The owner fills the water tank of a mopping robot through a round hole in its roof, then closes it with your plug. The hole is 16 mm across, through ABS 1.8 mm thick. It has to open and close thousands of times with wet fingers, and mustn't drip when the tank is carried on edge, with up to 0.2 m of water behind it.

Taking the hole's axis on the roof as datum: the robot's cover passes 10 mm above the roof, a rib comes down 14 mm to the robot's left, and the edge of an air vent lies 26 mm to the rear, which has to stay free. The tank is vented there, so the plug needn't breathe. Tap water with a little floor cleaner. 100,000 a year.

0.2 m of water on a 16 mm hole pushes with only 0.4 N, so a soft plug can seal and hold by its own squeeze. Silicone keeps its spring, stands cleaner and is pressed in one piece.

The neck is 16.6 mm across, 0.3 mm oversize on the radius, and 1.9 mm long for the 1.8 mm roof. Below it a bead swells to 17.2 mm and snaps under the edge. From there the plug tapers to 15 mm, so it finds the hole. It is hollow from below, with walls about 2 mm thick that fold in as the bead passes.

A flange 22.6 mm across and 2 mm thick stops it on the roof and stays clear of the rib. A tab 8 mm wide reaches 19 mm to the rear, short of the vent. Level with the flange's top, it would leave only 0.6 mm above the roof; that gap lets in a fingernail but no fingertip, and wet fingers would get a poor hold. So the tab slopes up from the flange to leave 3 mm under its end; at 1.4 mm thick its top is 4.4 mm above the roof, still well below the cover at 10 mm.

The model, in FreeCAD:

```python
"""Fill plug."""

import FreeCAD as App
import Part
from FreeCAD import Vector

FILL_D = 16

r = FILL_D / 2 + 0.3

# z = 0 on the tank's top; a bead snaps under it
points = [(0, 2), (r + 3, 2), (r + 3, 0), (r, 0), (r, -1.9), (r + 0.3, -2.4), (r - 0.8, -4.5), (r - 2, -4.5), (r - 2.2, 0), (0, 0)]
section = Part.Face(Part.makePolygon([Vector(x, 0, z) for x, z in points + points[:1]]))
plug = section.revolve(Vector(0, 0, 0), Vector(0, 0, 1), 360)


def under(y):
    return 3 - 0.26 * (19 - y)  # the tab slopes up, so that a wet fingertip gets under its end


points = [(9, under(9)), (20, under(20)), (20, under(20) + 1.4), (9, under(9) + 1.4)]
side = Part.Face(Part.makePolygon([Vector(-5, y, z) for y, z in points + points[:1]]))
outline = Part.Wire([
    Part.LineSegment(Vector(-4, 0, 0), Vector(4, 0, 0)).toShape(),
    Part.LineSegment(Vector(4, 0, 0), Vector(4, 15, 0)).toShape(),
    Part.Arc(Vector(4, 15, 0), Vector(0, 19, 0), Vector(-4, 15, 0)).toShape(),
    Part.LineSegment(Vector(-4, 15, 0), Vector(-4, 0, 0)).toShape(),
])
tab = Part.Face(outline).extrude(Vector(0, 0, 5)).common(side.extrude(Vector(10, 0, 0)))

result = plug.fuse(tab).removeSplitter()
Part.show(result)
```
